- Closes the underside of a round motor housing, 67 mm across, on a drone's arm, and cools the speed controller inside.
- Two M2.5 screws hold it, 29.5 mm either side of the centre, in bosses of 3.3 mm radius.
- The controller is bonded to its inner face: 48 x 25 mm, the 25 mm side along the line of the screws. It weighs 32 g.
- On half of the covers a stub aerial hangs below, beside the controller. It has an M6 stud and a nut 10 mm across flats inside, and may be needed on either side.
- Rain that gets into the housing must run out.
- It sees the rotor's downwash, rain and -20 to 40 °C.
- 1,600 a year.

Heat has to leave through this piece, so it is metal: a flat disc of 5052-H32, 1.52 mm thick, laser-cut and anodised. It carries only the controller and perhaps an aerial, so it needs no ribs or folds.

The aerial's hole has little choice of place. The controller ends 12.5 mm from the centre, the screw boss begins at 26.2 mm, and the M6 nut measures 11.5 mm over its corners. At 19 mm from the centre the nut clears the controller by 0.7 mm and the boss by 1.4 mm.

The same 6.5 mm hole is cut on both sides. One shape then serves left and right aerials as well as housings without one, and at least one hole always stays open as a drain. The screw holes are 2.9 mm, which gives the M2.5 screws 0.4 mm of play.

CAD program (CadQuery, mm):

```python
"""Pod cover. Heat sink of the speed controller. The two large holes drain the pod; on half of the covers, one of them takes an aerial"""

import cadquery as cq

POD_D = 67
POD_COVER_T = 1.52
POD_SCREW_R = 29.5
POD_SCREW_HOLE = 2.9
AERIAL_T = 19
AERIAL_HOLE = 6.5

result = (
    cq.Workplane("XY")
    .circle(POD_D / 2)
    .pushPoints([(0, POD_SCREW_R), (0, -POD_SCREW_R)])
    .circle(POD_SCREW_HOLE / 2)
    .pushPoints([(0, AERIAL_T), (0, -AERIAL_T)])
    .circle(AERIAL_HOLE / 2)
    .extrude(POD_COVER_T)
)
```
